Design the cross member under the equipment shelf of an ice cream kiosk. It runs between two welded side panels whose inner faces are 957 mm apart, and the 3 mm steel shelf lies on it along its whole length. Tank, cup store and bottles put about 600 N on the shelf; assume the member carries all of it, evenly spread. Taking its own centreline as the datum, a pipe, lagged to 46 mm across below the shelf, rises through it with its axis 45 mm in front, and a row of nuts 9 mm across sits 50 mm behind. The cabinet is welded and powder coated as one, and 300 are needed a year.

A square tube suits this: it gives a flat face to weld the shelf to and flat ends to weld to the sides. It is sawn from 40 x 40 x 2 mm S235 to 957 mm.

As a simple beam it sees 600 x 957 / 8 = 72 N m. With a section modulus of about 3,500 mm³ that is some 21 MPa, and it sags about 0.5 mm; the shelf and the welded ends only help. Stiffness and a weldable wall decide the size, not strength.

The tube reaches 20 mm each way from its centreline. That leaves 2 mm to the lagged pipe in front and about 25 mm to the nuts behind. Welding closes both ends, so a 5.5 mm hole in the middle of the underside lets hot air out during welding and curing.

The part in build123d (millimetres):

```python
"""Shelf beam."""

import math
from build123d import *

def both(size, about=0):
    return (about - size, about + size)


def size(span):
    return span[1] - span[0]


WIDTH = 960
SKIN = 1.5
TUBE = 40
INSIDE_X = (SKIN, WIDTH - SKIN)
CUT = Mode.SUBTRACT
WAYS = {"+x": (1, 0, 0), "-x": (-1, 0, 0), "+y": (0, 1, 0), "-y": (0, -1, 0), "+z": (0, 0, 1), "-z": (0, 0, -1)}


def spot(axis, at, u, v):
    return Vector({"x": (at, u, v), "y": (u, at, v), "z": (u, v, at)}[axis])


def run(corners, radii, closed=False):
    """Lines through the corners, each corner rounded by its radius."""
    ends = []
    for k, (p, r) in enumerate(zip(corners, radii)):
        if not r or not closed and k in (0, len(corners) - 1):
            ends.append((p, None, p))
            continue
        a, b = (corners[k - 1] - p).normalized(), (corners[(k + 1) % len(corners)] - p).normalized()
        half = math.acos(a.dot(b)) / 2
        ends.append((p + a * (r / math.tan(half)), p + (a + b).normalized() * (r / math.sin(half) - r), p + b * (r / math.tan(half))))
    edges = []
    for k, (start, middle, end) in enumerate(ends):
        if middle is not None:
            edges.append(Edge.make_three_point_arc(start, middle, end))
        following = ends[(k + 1) % len(ends)][0]
        if (closed or k < len(ends) - 1) and (following - end).length > 1e-6:
            edges.append(Edge.make_line(end, following))
    return Wire(edges)


def facing(axis, wire):
    face = Face(wire)
    return face if face.normal_at().dot(Vector(WAYS["+" + axis])) > 0 else -face


def outline(axis, at, points):
    """A closed sketch through (u, v) or (u, v, corner radius)."""
    return facing(axis, run([spot(axis, at, *p[:2]) for p in points], [p[2] if len(p) > 2 else 0 for p in points], True))


def rect(axis, at, us, vs, r=0):
    return outline(axis, at, [(us[0], vs[0], r), (us[1], vs[0], r), (us[1], vs[1], r), (us[0], vs[1], r)])


def discs(axis, at, points, d):
    return [facing(axis, Wire.make_circle(d / 2, Plane(spot(axis, at, *p), z_dir=WAYS["+" + axis]))) for p in points]


def posts(axis, points, d, a, b, mode=Mode.ADD):
    extrude(discs(axis, min(a, b), points, d), abs(b - a), mode=mode)


def holes(axis, points, d, a, b):
    posts(axis, points, d, a, b, CUT)


def hole(axis, d, a, b, centre=(0, 0)):
    holes(axis, [centre], d, a, b)


def square_tube(axis, span, wall):
    extrude(rect(axis, span[0], both(TUBE / 2), both(TUBE / 2), 2 * wall), size(span))
    extrude(rect(axis, span[0], both(TUBE / 2 - wall), both(TUBE / 2 - wall), wall), size(span), mode=CUT)


with BuildPart() as beam:
    square_tube("x", INSIDE_X, 2)
    hole("z", 5.5, -TUBE / 2, 0, (WIDTH / 2, 0))  # vent

result = beam.part
```
